Design the plate that carries a robot's arm and closes the front of its hull against rain. From the arm's turning axis, the hull's frame is 218 mm wide and is to be covered from its front plate, 97 mm ahead, to the seam with the rear deck, 122 behind, with M4 threads 102 mm out every 50 mm (88 ahead to 112 behind), 38 out at 91 ahead, and 27 and 79 out at 115 behind; above sit a 120 mm slewing ring (eight M5 on a 105 mm circle, its turning part 85 mm across), a dust ring (four M3 on 165 mm; it centres the slewing ring, and sits on the same two dowels as the gear housing below) and lamp holders (M4, 83 out, 56 and 68 ahead). Below hang a gear housing (three M4 and two 4 mm dowels at radius 66, one M4 at 74) and a sensor (M2.5, 51 ahead and behind); lamp leads pass 84 out, 50 behind. Loads are 80 N m of tilt and 47 of twist; 25 a year.

The arm's tilt goes through the slewing ring's screws: 4 × 80 / (8 × 0.105) = 381 N on the worst one. A flat plate of 6061, 6 mm thick, gives M5 more than seven turns of thread, so the ring, housing, dust ring and lamp holders all screw straight into it without nuts.

The middle is open to 90 mm, so the ring's turning part runs free while its fixed part still has a broad seat. Two reamed holes take the dowels, pressed in, which stand out 7 mm above and below: they fix the gear housing to the dust ring, and so to the arm's axis. Sixteen countersunk M4 screws hold the rim down; their heads lie flush, and their close pitch keeps a gasket pressed between them. The outline stops 0.6 mm short of the hull's front plate.

Outline and opening are laser-cut. The small holes are drilled, because threads and dowels need round, clean walls. The plate is tumbled, then painted with its fits masked.

The part in build123d (millimetres):

```python
"""Deck. The arm turns about z; y runs to the rear, and z = 0 is the ground, 122 under the plate."""

from math import cos, radians, sin
from build123d import *

CLEAR = {2: 2.4, 2.5: 2.9, 3: 3.4, 4: 4.5, 5: 5.5, 6: 6.6, 8: 9}
SINK = 2.24  # ISO 10642 head, in diameters
PRESS = 0.03  # holes for m6 pins are reamed so much under size
HULL_W, HULL_FRONT, HULL_REAR = 218, -100, 445
DECK_TOP = 128
DECK_T = 6
SKIN = 3
SIDE_IN = HULL_W / 2 - SKIN
DECK_UNDER = DECK_TOP - DECK_T
TUB_FRONT, TUB_REAR = HULL_FRONT + SKIN, HULL_REAR - SKIN
RAIL_T, RAIL_W = 8, 12  # flat bar, on edge along the sides and lying across the hull; it gives the gasket a closed seat
RAIL_X, END_RAIL_Y, END_RAIL_SCREW_X = SIDE_IN - RAIL_T / 2, (TUB_FRONT + RAIL_W / 2, TUB_REAR - RAIL_W / 2), 38
DECK_SEAM, DECK_GAP = 122, 0.6  # the rear deck begins at the seam, and comes off by itself; the gap is left at the front plate, and half of it on each side of the seam
DECK_SCREW_PITCH, FIRST_DECK_SCREWS = 50, (-88, 134)  # close enough to keep the gasket squeezed between them
FRONT_DECK_Y, REAR_DECK_Y = ([first + k * DECK_SCREW_PITCH for k in range(count)] for first, count in zip(FIRST_DECK_SCREWS, (5, 7)))
SEAM_SCREW_X, SEAM_SCREW_Y = (-79, -27, 27, 79), (115, 127.5)  # in the front and the rear deck
LAMP_X = 101
HOLDER_Y = -62
HOLDER_SCREWS = [(-18, -6), (-18, 6)]  # inboard of the lamp, along it
LAMP_GROMMET = (84, 50)
SMALL_GROMMET = 7
MODULE = 1.5
WORM_D = 18
TURRET_TEETH = 60
TURRET_OFFSET = (MODULE * TURRET_TEETH + WORM_D) / 2
RING_SCREW_COUNT, RING_SCREW_R = 4, 82.5
SLEW_OUT_R = 52.5
DECK_HOLE = 90
TURRET_POT_EAR = 51
PAN_LUG_CIRCLE = 66
PAN_SCREWS_AT = (100, 180, 260)
PAN_DOWELS_AT = (140, 300)
PAN_SIDE_SCREW = (TURRET_OFFSET + 20, 0)
PZ = (0, 0, 1)
BELOW = (Align.CENTER, Align.CENTER, Align.MAX)


def at(way, points):
    """Places on a face that looks along way."""
    return [Plane(p, z_dir=way).location for p in points]


def on_top(z, points):
    return at(PZ, [(x, y, z) for x, y in points])


def circle_of(count, radius, start=0):
    return [(radius * cos(radians(start + 360 * k / count)), radius * sin(radians(start + 360 * k / count))) for k in range(count)]


def polar(radius, angles):
    return [circle_of(1, radius, angle)[0] for angle in angles]


def block(x, y, z, mode=Mode.ADD):
    """A box from and to along each axis."""
    with Locations((sum(x) / 2, sum(y) / 2, sum(z) / 2)):
        Box(abs(x[1] - x[0]), abs(y[1] - y[0]), abs(z[1] - z[0]), mode=mode)


def both(size):
    return -size / 2, size / 2


def drilled(places, d, depth, mouth=0):
    with Locations(*places):
        Cylinder(d / 2, depth, align=BELOW, mode=Mode.SUBTRACT)
        if mouth:
            Cone(d / 2, d / 2 + mouth, mouth, align=BELOW, mode=Mode.SUBTRACT)


def countersunk(places, d, depth):
    drilled(places, CLEAR[d], depth, (SINK * d - CLEAR[d]) / 2)


FRONT_DECK_SCREWS, REAR_DECK_SCREWS = ([(side * x, y) for side in (-1, 1) for x, y in [(RAIL_X, y) for y in row] + [(END_RAIL_SCREW_X, end)]] + [(x, seam) for x in SEAM_SCREW_X]
                                       for row, end, seam in zip((FRONT_DECK_Y, REAR_DECK_Y), END_RAIL_Y, SEAM_SCREW_Y))
RING_SCREWS = circle_of(RING_SCREW_COUNT, RING_SCREW_R, 45)
PAN_SCREWS, PAN_DOWELS = polar(PAN_LUG_CIRCLE, PAN_SCREWS_AT) + [PAN_SIDE_SCREW], polar(PAN_LUG_CIRCLE, PAN_DOWELS_AT)

with BuildPart() as deck:
    block(both(HULL_W), (TUB_FRONT + DECK_GAP, DECK_SEAM - DECK_GAP / 2), (DECK_UNDER, DECK_TOP))
    drilled(on_top(DECK_TOP, [(0, 0)]), DECK_HOLE, DECK_T)
    countersunk(on_top(DECK_TOP, FRONT_DECK_SCREWS), 4, DECK_T)
    drilled(on_top(DECK_TOP, PAN_DOWELS), 4 - PRESS, DECK_T)
    drilled(on_top(DECK_TOP, circle_of(8, SLEW_OUT_R, 22.5)), 5, DECK_T)
    holders = [(side * (LAMP_X + x), HOLDER_Y + y) for side in (-1, 1) for x, y in HOLDER_SCREWS]
    drilled(on_top(DECK_TOP, PAN_SCREWS + holders), 4, DECK_T)
    drilled(on_top(DECK_TOP, RING_SCREWS), 3, DECK_T)
    drilled(on_top(DECK_TOP, circle_of(2, TURRET_POT_EAR, 90)), 2.5, DECK_T)
    drilled(on_top(DECK_TOP, [(side * LAMP_GROMMET[0], LAMP_GROMMET[1]) for side in (-1, 1)]), SMALL_GROMMET, DECK_T)

result = deck.part
```
